At the inlet side of a backward-curved fan wheel, this ring turns 2,000 m³/h of incoming air outward and ties six sheet-metal blades together at 2,435 rpm. Heights count from its open end: a fixed inlet ring, 206 mm outside, reaches in to 5 mm and needs 2 to 3 mm of clearance all round; the blades end at 155 mm radius, where the air passage begins at 30.5 mm, and are trimmed to follow this part. Each blade pulls on it with about 150 N, the wheel must stay inside 360 mm diameter and low in mass, and this part must be held concentric while the blades are joined to it. Make 20,000 a year.

Low mass, weldable blades and 20,000 a year lead to 1.2 mm 5052-H32 sheet, drawn in a press from a full disc; the neck's closed end is cut out afterwards. In a blank with the hole already cut, the neck's edge would have to stretch from about 89 to 106 mm radius, or 19%, and this sheet breaks at about 12%. Its own rotation stresses it little: 2,680 × 40.5² = 4.4 MPa at the rim.

The neck's bore is 211.6 mm, which leaves 2.8 mm round the fixed ring. About 7 mm of it is straight, so the gap stays the same over the 5 mm that the ring enters.

The air then follows an 18 mm radius, since a sharp corner would make it break away, and an 11° cone up to 150 mm radius. From there the ring is flat at 30.5 mm, where the blades end.

The outer edge is turned 7.5 mm towards the inlet. This stiffens the thin sheet, keeps the outlet clear, and brings the diameter to 318 mm.

Three 5.5 mm holes at 131 mm radius take the pins of the welding fixture and hold the ring concentric.

The part in OpenSCAD (millimetres):

```openscad
// Shroud.

$fn = 96;
TURN_FN = 200;  // facets around the fan's axis
ARC_STEP = 6;   // degrees per facet in the section's bends

SHEET = 1.2;
RIM_R = 159;
RIM_H = 7.5;
RIM_BEND = 5;
NECK_R = 107;
BELL_R = 18;
SHROUD_Z = 30.5;
SHROUD_KNEE = 150;
SHROUD_SLOPE = 11;

// holes that centre the shroud in the welding fixture
INDEXES = 3;
INDEX_D = 5.5;
INDEX_R = 131;
INDEX_ANGLE = -74;

function unit(v) = v / norm(v);
function xy(p) = [p[0], p[1]];
function reversed(list) = [for (i = [len(list) - 1 : -1 : 0]) list[i]];

// The arc of radius r that rounds corner p between its neighbours a and b.
function bend(a, p, b, r) =
    let (
        u = unit(a - p),
        v = unit(b - p),
        half = acos(u * v) / 2,
        centre = p + unit(u + v) * r / sin(half),
        from = p + u * r / tan(half) - centre,
        start = atan2(from[1], from[0]),
        sweep = (180 - 2 * half) * sign(cross(p - a, b - p)),
        steps = ceil(abs(sweep) / ARC_STEP)
    )
    [for (k = [0 : steps]) centre + r * [cos(start + sweep * k / steps), sin(start + sweep * k / steps)]];

// A face through corners [x, y] or [x, y, radius].
module outline(points) {
    n = len(points);
    polygon([
        for (i = [0 : n - 1])
            let (p = points[i])
            each len(p) == 3
                ? bend(xy(points[(i + n - 1) % n]), xy(p), xy(points[(i + 1) % n]), p[2])
                : [p]
    ]);
}

// Revolves corners [r, z] or [r, z, radius] about the fan's axis.
module turned(points) {
    rotate_extrude($fn = TURN_FN)
        outline(points);
}

module index_holes() {
    for (k = [0 : INDEXES - 1])
        rotate([0, 0, INDEX_ANGLE + k * 360 / INDEXES])
            translate([INDEX_R, 0, 0])
                cylinder(d = INDEX_D, h = SHROUD_Z);
}

// The shroud's section, t behind its air side.
function shroud_line(t) =
    let (neck = NECK_R - SHEET + t, top = SHROUD_Z - t)
    [
        [neck, 0],
        [neck, top - (SHROUD_KNEE - neck) * tan(SHROUD_SLOPE), BELL_R - t],
        [SHROUD_KNEE, top, BELL_R],
        [RIM_R - t, top, RIM_BEND - t],
        [RIM_R - t, SHROUD_Z - RIM_H]
    ];

module shroud() {
    difference() {
        turned(concat(shroud_line(0), reversed(shroud_line(SHEET))));
        index_holes();
    }
}

shroud();
```
